A clamp screw that turned directly on a stranded cable would tear it, so in this outdoor 200 A electricity meter socket a swivelling plate goes between the two, six times per socket and 120,000 times a year. The M14 screw ends in a flat shoulder 12.4 mm across, with a spigot 6.5 mm across and 4.5 mm long; below it the cable's channel has a floor that is flat for 11 mm and rises at 45 degrees by 3.5 mm on both sides to the full 18 mm width, and the threaded holder of the screw begins 22.5 mm above that floor. The plate has to clamp bare copper or aluminium cables from 4.7 to 17.3 mm with 28 N m on the screw, about 10 kN, stay on the spigot, and keep the screw from being wound out of its holder.

The same plate must clear a 17.3 mm cable and still reach one of 4.7 mm at the bottom of the channel. At 4.8 mm thick it leaves 22.5 - 4.8 = 17.7 mm for the large one.

A square edge would stop on the slopes 3 mm up, while the small one's strands may flatten further, so a 45 degree cone, 3.2 mm high, narrows it to 10.6 mm. The full diameter is 17 mm, which runs in the 18 mm channel and cannot follow the M14 thread out of the holder.

The 6.6 mm hole turns freely on the spigot. It opens to 9 mm on the cable's side, and the spigot's end is staked into that countersink, so no rivet head stands out against the strands. But that end turns with the screw: almost 9 mm across, and flush in a 10.6 mm nose, it would put about 62 of the nose's 88 mm² in turning contact with the strands. So the countersink ends 0.8 mm short of the nose, in a recess 9 mm across, and after staking a 0.8 mm tinned steel disc is pressed in there over the staked end. The disc stays with the plate while the spigot turns behind it; it is a piece of its own, and the model below is the plate alone. The spigot's 4.5 mm still suit: 4.8 - 0.8 = 4 mm reach to the countersink's mouth, and the other 0.5 mm is staked out to fill it.

The shoulder presses on a ring of 87 mm², giving 10,000 / 87 = 115 MPa, which mild steel bears. C10C is soft enough to head the cone, recess and countersink cold; the web is then pierced out and the plate tinned.

The part in CadQuery (millimetres):

```python
"""Pressure plate."""

import cadquery as cq

SPIGOT = 6.5
PLATE_D, PLATE_T, PLATE_NOSE, PLATE_SINK = 17, 4.8, 3.2, 1.2  # its nose nests in the trough
DISC_D, DISC_T = SPIGOT + 0.1 + 2 * PLATE_SINK, 0.8  # a disc, pressed in after staking, covers the spigot's end

plate = (
    cq.Workplane("XY")
    .circle(PLATE_D / 2)
    .extrude(PLATE_T)
    .faces("<Z")
    .edges()
    .chamfer(PLATE_NOSE)
    .faces("<Z")
    .workplane()
    .hole(DISC_D, DISC_T)
    .faces("<Z")
    .workplane(offset=-DISC_T)
    .cskHole(SPIGOT + 0.1, DISC_D, 90)
)

result = plate
```
